All but one of a desktop robot's outside electrical connections go through this cover, which closes the upper half of the controller's tray on the arm. Stations run along the arm from the shoulder, x across it, heights from the tray's rim, in mm.
- It spans stations 157 to 300. The tray's half width is 57.5 less 0.045 per mm of station, with 2 mm walls and 2.4 holes in the rear wall, 6 below the rim, at 170 and 285.
- It takes three snap-in sockets (body 7.5 × 15 and 12 deep, flange 10 × 17.5) and a snap-in rocker switch (cut-out 8.5 × 13.5, flange 10.5 × 15, 16.5 deep with its tabs), all for a 2 mm panel, and a power jack with a flange 10 across, an M8 neck 10.5 long and a 4 mm nut.
- An air grille has its corners at (-8, 274), (7, 213), (32, 213) and (29, 274), and a spigot 1.2 inside that outline.
- The elbow's cap lands at height 19.5, with a 2.9 screw at (0, 299).
- The processor rises to height 11.6 between x = -8 and 19; elsewhere it stays below the rim.
- Yearly quantity: 100.

The four connectors and the switch fit in one row along the rear side, at stations 180 to 257. Neighbouring flanges stay at least 1 mm apart. They sit on a raised panel that is 5.5 mm thick. Under each socket and the switch it is thinned to 2 mm from inside, so that their catches engage. The jack clamps the full thickness: its 10.5 mm neck leaves 5 mm for the 4 mm nut.

The roof's inside is at height 16, which clears the processor by 4.4 mm. The grille's opening is 0.1 mm larger all round than its spigot, enough for glue.

At the elbow end a step brings the roof to 19.5, and a 7 mm post below it takes the cap's screw. Four tongues hold the cover in the tray; the rear two take its screws.

It is sintered in PA12, on end, which keeps the face flat and needs no tool for the many openings. Shallow grooves mark panel lines.

The part in build123d (millimetres):

```python
"""Socket cover. y is the station, z is 133 at the tray's rim, and the rear is toward -x."""

import math
from build123d import *

WALL = 2
PLAY = 0.3
SMALL_PILOT, LARGE_PILOT = 1.7, 2.3  # for thread-forming screws 2.2 and 2.9
SHELL_END = 300
SHELL_RIM = 133
COVER_SEAM = 157
COVER_FACE = 151
WEDGE_FACE = 154.5
TONGUE_LEVEL = 127
TONGUES = (58, 146, 170, 285, 306)
LINE_WIDTH = 0.8
LINE_DEPTH = 0.5
COVER_LINE = 272
FACE_LINE = [(29.5, 209), (26, 162)]
VENT = [(-8, 274), (7, 213), (32, 213), (29, 274)]
JACK_AT, SWITCH_AT, PORTS = (-21, 257), (-22.5, 221), [(-22, 242), (-25.5, 200), (-27, 180)]
CAP_SCREW_AT = (0, 299)
CUT = Mode.SUBTRACT
MIDDLE = [(0, 0)]


def mirrored(half):
    """A closed outline from its right half."""
    return half + [(-x, y) for x, y in half[::-1] if x]


def boss(d, low, high, at=MIDDLE, mode=Mode.ADD):
    with Locations(*[(x, y, (low + high) / 2) for x, y in at]):
        Cylinder(d / 2, abs(high - low), mode=mode)


def bore(d, low, high, at=MIDDLE):
    boss(d, low, high, at, CUT)


def block(x0, x1, y0, y1, z0, z1, mode=Mode.ADD):
    with Locations(((x0 + x1) / 2, (y0 + y1) / 2, (z0 + z1) / 2)):
        Box(abs(x1 - x0), abs(y1 - y0), abs(z1 - z0), mode=mode)


def outline(points, plane=Plane.XY, radius=0):
    """A sketch through corners; a third number chamfers its corner."""
    corners = []
    for k, point in enumerate(points):
        here = Vector(point[:2])
        beside = (points[k - 1], points[(k + 1) % len(points)])
        corners += [here + (Vector(p[:2]) - here).normalized() * point[2] for p in beside] if len(point) > 2 else [here]
    if sum(a.X * b.Y - b.X * a.Y for a, b in zip(corners, corners[1:] + corners[:1])) < 0:
        corners.reverse()
    with BuildSketch(plane) as sketch:
        Polygon(*corners, align=None)
        if radius:
            fillet(sketch.vertices(), radius)
    return sketch.sketch


def prism(sketch, low, high, mode=Mode.ADD):
    extrude(sketch.moved(Location((0, 0, low))), amount=high - low, dir=(0, 0, 1), mode=mode)


def shell_half(v):
    return 57.5 - 0.045 * v


def cover_half(v):
    return 54.3 - 0.076 * v


def across(v):
    """The plane of a link's section, v along it."""
    return Plane((0, v, 0), (1, 0, 0), (0, -1, 0))


def side_place(v, side=-1):
    """On the tapering wall of the arm shell, with z outward."""
    lean = math.degrees(math.atan(shell_half(0) - shell_half(1)))
    return Location((side * shell_half(v), v, TONGUE_LEVEL), (0, 0, side * lean)) * Location((0, 0, 0), (0, side * 90, 0))


def tongues(stations):
    """Reach down inside the shell; the rear ones take its screws"""
    high = SHELL_RIM + 1 - TONGUE_LEVEL
    with Locations(*[side_place(v) for v in stations]):
        block(-4, high, -4, 4, -WALL - 5, -WALL)
        bore(SMALL_PILOT, -WALL - 5, 0)
    with Locations(*[side_place(v, 1) for v in stations]):
        block(-high, 0, -4, 4, -WALL - 3, -WALL - PLAY)


def cover_section(v):
    half, edge = cover_half(v), shell_half(v)
    return outline(mirrored([(edge, SHELL_RIM), (edge, SHELL_RIM + WALL), (half, SHELL_RIM + WALL), (half, COVER_FACE)]), across(v))


def cover_room(v):
    return outline(mirrored([(cover_half(v) - WALL, SHELL_RIM - 1), (cover_half(v) - WALL, COVER_FACE - WALL)]), across(v))


def crease(v):
    """The slanting edge of the raised panel."""
    return 52.6 - 0.262 * v


def raised_panel(start, end):
    sections = [outline([(-cover_half(v), COVER_FACE), (crease(v) + 0.5, COVER_FACE), (crease(v), WEDGE_FACE), (-cover_half(v), WEDGE_FACE, 1.5)], across(v)) for v in (start, end)]
    loft(sections)


COVER_LEAN = math.degrees(math.atan(cover_half(0) - cover_half(1)))


def vent_outline(inset):
    with BuildSketch() as vent:
        add(outline(VENT))
        if inset:
            offset(amount=-inset, kind=Kind.INTERSECTION)
    return vent.sketch


def port_place(at):
    """On the raised panel, in line with its edge."""
    return Location((*at, WEDGE_FACE), (0, 0, -COVER_LEAN))


start, end, step = COVER_SEAM + PLAY, SHELL_END - PLAY, 278
with BuildPart() as cover:
    loft([cover_section(start), cover_section(end)])
    raised_panel(start, end)
    prism(outline([(crease(step) - 1, step), (cover_half(step), step), (cover_half(end), end), (crease(end) - 1, end)]), COVER_FACE, WEDGE_FACE - 2)
    loft([cover_room(start - 1), cover_room(end + 1)], mode=CUT)
    for side in (-1, 1):
        wall = side * cover_half(COVER_LINE)
        block(wall - LINE_DEPTH, wall + LINE_DEPTH, COVER_LINE - LINE_WIDTH / 2, COVER_LINE + LINE_WIDTH / 2, SHELL_RIM + WALL, WEDGE_FACE, CUT)
    with BuildSketch(Plane.XY.offset(COVER_FACE)):
        SlotCenterPoint((Vector(FACE_LINE[0]) + Vector(FACE_LINE[1])) / 2, FACE_LINE[1], LINE_WIDTH)
    extrude(amount=-LINE_DEPTH, mode=CUT)
    boss(7, COVER_FACE - 7, COVER_FACE, [CAP_SCREW_AT])
    bore(LARGE_PILOT, COVER_FACE - 7, WEDGE_FACE, [CAP_SCREW_AT])
    prism(vent_outline(1.1), SHELL_RIM + 5, COVER_FACE, CUT)
    bore(8 + PLAY, COVER_FACE - 3, WEDGE_FACE, [JACK_AT])
    with Locations(*[port_place(at) for at in PORTS]):
        Box(7.5 + PLAY, 15 + PLAY, 14, mode=CUT)
    with Locations(port_place(SWITCH_AT)):
        Box(8.5, 13.7, 14, mode=CUT)
    with Locations(*[port_place(at) for at in (*PORTS, SWITCH_AT)]):
        block(-5.5, 5.5, -9.2, 9.2, -7, -WALL, CUT)  # thins the panel for the catches
    tongues(TONGUES[2:4])

result = cover.part
```
